This is the body of a small strain wave gearhead: it bolts to the customer's machine by four M4 screws on a 46 mm circle, within a 40 mm square, and passes on 17 N m, 1,150 N axial load and 6.6 N m of tilting. Measured from the mounting face toward the input, a 38 mm bearing ring seats at 4.5 mm on a 29.5 x 0.8 mm O-ring, a 38 mm ring gear seats at 19.5 mm, and the input flange's 38 mm spigot follows from 25 mm to its shoulder at 31 mm; a flexing cup, 28.6 mm across its mouth and 27.4 mm near its closed end, lies between 4.5 and 24.5 mm. On a 34.5 mm circle, six M2 screws pass through at 30° and every 60°, three M2 screws end 9 mm deep at 60°, 180° and 300°, and 2 mm dowels enter 3 mm at 0° (ring gear) and 120° (bearing ring); 1,200 a year.

Everything inside is round and must be coaxial, so I turn the housing from both ends of a square bar of 6061-T6, then square and drill it on the mill and anodise it. Both ends are bored 38 mm H6, which centres bearing, ring gear and flange without adjustment.

Between the seats the bore is 30.6 mm, to clear the cup where it still bulges behind the ring gear. A 3 mm web with a 28.2 mm hole lets the cup's plain wall through and gives the O-ring a groove 0.63 mm deep.

The mounting flange is 8 mm thick, with M4 threads 6 mm deep. The barrel is 39.9 mm across, so the cutter for the flats clears it. It ends 30.8 mm from the mounting face, 0.2 mm short of the flange's shoulder: the flange then seats on the ring gear alone. Only 0.95 mm of wall remains round that seat, where it centres and carries little.

The part in build123d (millimetres):

```python
"""Housing. Barrel and mounting flange; z = 0 is the mounting face, and the input lies toward -z.

Sizes that end in _Y are stations along the axis, measured from the input flange's outer face toward the mounting face.
"""

from math import cos, radians, sin, tan
from build123d import *

FRAME = 40
CORNER = 2
CORNER_PCD = 46  # size 11 mount, and that of a 40 mm servomotor
CORNER_ANGLES = (45, 135, 225, 315)
INPUT_FLANGE_T = 6.5
MOUNT_FLANGE_T = 8
MOUNT_Y = 37.5
BARREL_D = FRAME - 0.1  # just under the flats, so that their cutter clears it
MOUNT_M, MOUNT_THREAD = 4, 6  # tapped from the mounting face
LEAD = 0.3  # lead-in chamfer
SEAT_D = 38  # H6 at both ends of the housing
SEAM = 0.2  # the input flange seats on the circular spline and clears the barrel's end
CHAMBER_D = 30.6
WEB_D, WEB_T = 28.2, 3
STACK_PCD = 34.5
STACK_M, STACK_HOLE, STACK_THREAD = 2, 2.2, 5.2
BEARING_SCREW_ANGLES = (60, 180, 300)
FLANGE_SCREW_ANGLES = range(30, 390, 60)
DOWEL_D = 2  # m6: a light drive in the housing's H7 holes, and shut in at both ends
FRAME_DOWEL_SUNK = 3
FRAME_DOWEL_ANGLE, RING_DOWEL_ANGLE = 0, 120
O_RING_D, O_RING_CORD = 29.5, 0.8
GLAND_W, GLAND_DEPTH = 1.2, 0.63
GLAND_D = O_RING_D + O_RING_CORD + 0.1
SPLINE_W = 5.5
CUP_Y, CUP_L = 13, 20
THROAT_L = 0.9
BEARING_Y = 6.6
BEARING_W = 5
PITCH = {2: 0.4, 3: 0.5, 4: 0.7}
DRILL_POINT = 140
REAM_STOCK, REAM_ROOM = 0.2, 0.6
THROAT_Y = BEARING_Y + BEARING_W
BARREL_Y = INPUT_FLANGE_T + SEAM
SPLINE_Y = THROAT_Y + THROAT_L
SPLINE_SEAT_Y = SPLINE_Y + SPLINE_W
POCKET_Y = CUP_Y + CUP_L
DOWN = (Align.CENTER, Align.CENTER, Align.MAX)


def polar(d, angle):
    return d / 2 * cos(radians(angle)), d / 2 * sin(radians(angle))


def on_circle(d, angles, z, facing=1):
    """Places on a bolt circle, on a face that looks along +z or -z."""
    return Locations(*[Plane((*polar(d, a), z), x_dir=(1, 0, 0), z_dir=(0, 0, facing)).location for a in angles])


def half_section(*corners):
    """The half section of a round piece, through corners given as (diameter, z)."""
    return Plane.XZ * Face(Wire.make_polygon([(d / 2, z) for d, z in corners]))


def rims(part, *corners):
    """The round edges about the axis at these (diameter, z)."""
    circles = part.edges().filter_by(GeomType.CIRCLE)
    return [e for e in circles for d, z in corners if abs(e.radius - d / 2) < 1e-4 and (e.arc_center - Vector(0, 0, z)).length < 1e-4]


def point_length(d):
    return d / 2 / tan(radians(DRILL_POINT / 2))


def blind_hole(d, depth, drill, drilled, mouth=0):
    """A hole down from z = 0: d to its depth, the drill's size below that, and the drill's point."""
    rim = [(d + 2 * mouth, 0), (d, -mouth)] if mouth else [(d, 0)]
    section = half_section((0, 0), *rim, (d, -depth), (drill, -depth), (drill, -drilled), (0, -drilled - point_length(drill)))
    return Solid.revolve(section, 360, Axis.Z)


def tap_drill_depth(m, thread):
    return thread + 2 * PITCH[m]


def tapped_hole(m, thread, mouth=0):
    return blind_hole(m, thread, m - PITCH[m], tap_drill_depth(m, thread), mouth)


def reamed_hole(d, depth, mouth=0):
    return blind_hole(d, depth, d - REAM_STOCK, depth + REAM_ROOM, mouth)


def frame_square(z):
    with BuildSketch(Plane.XY.offset(z)) as square:
        Rectangle(FRAME, FRAME)
        chamfer(square.vertices(), CORNER)
    return square.sketch


def face_groove(d, width, depth, z):
    """The section of a round groove in a face that looks along +z."""
    inner, outer, floor = d - width, d + width, z - depth
    return half_section((inner, z), (outer, z), (outer, floor), (inner, floor))


end, seat, floor = BARREL_Y - MOUNT_Y, SPLINE_SEAT_Y - MOUNT_Y, POCKET_Y - MOUNT_Y
with BuildPart() as housing:
    extrude(frame_square(0), -MOUNT_FLANGE_T)
    Cylinder(BARREL_D / 2, -end, align=DOWN)
    # Seat of the circular spline, room for the cup, web and bearing pocket
    revolve(half_section((0, end), (SEAT_D, end), (SEAT_D, seat), (CHAMBER_D, seat), (CHAMBER_D, floor - WEB_T), (WEB_D, floor - WEB_T),
                         (WEB_D, floor), (SEAT_D, floor), (SEAT_D, 0), (0, 0)), mode=Mode.SUBTRACT)
    chamfer(rims(housing, (SEAT_D, end), (SEAT_D, 0), (CHAMBER_D, seat)), LEAD)
    with on_circle(CORNER_PCD, CORNER_ANGLES, 0):
        Hole((MOUNT_M - PITCH[MOUNT_M]) / 2)
        Hole(MOUNT_M / 2, MOUNT_THREAD)
    # O-ring groove, screw holes, threads and dowel holes
    revolve(face_groove(GLAND_D, GLAND_W, GLAND_DEPTH, floor), mode=Mode.SUBTRACT)
    with on_circle(STACK_PCD, FLANGE_SCREW_ANGLES, floor):
        Hole(STACK_HOLE / 2)
    with on_circle(STACK_PCD, BEARING_SCREW_ANGLES, floor):
        add(tapped_hole(STACK_M, STACK_THREAD), mode=Mode.SUBTRACT)
    for angle, z, facing in ((FRAME_DOWEL_ANGLE, seat, -1), (RING_DOWEL_ANGLE, floor, 1)):
        with on_circle(STACK_PCD, [angle], z, facing):
            add(reamed_hole(DOWEL_D, FRAME_DOWEL_SUNK), mode=Mode.SUBTRACT)

result = housing.part
```
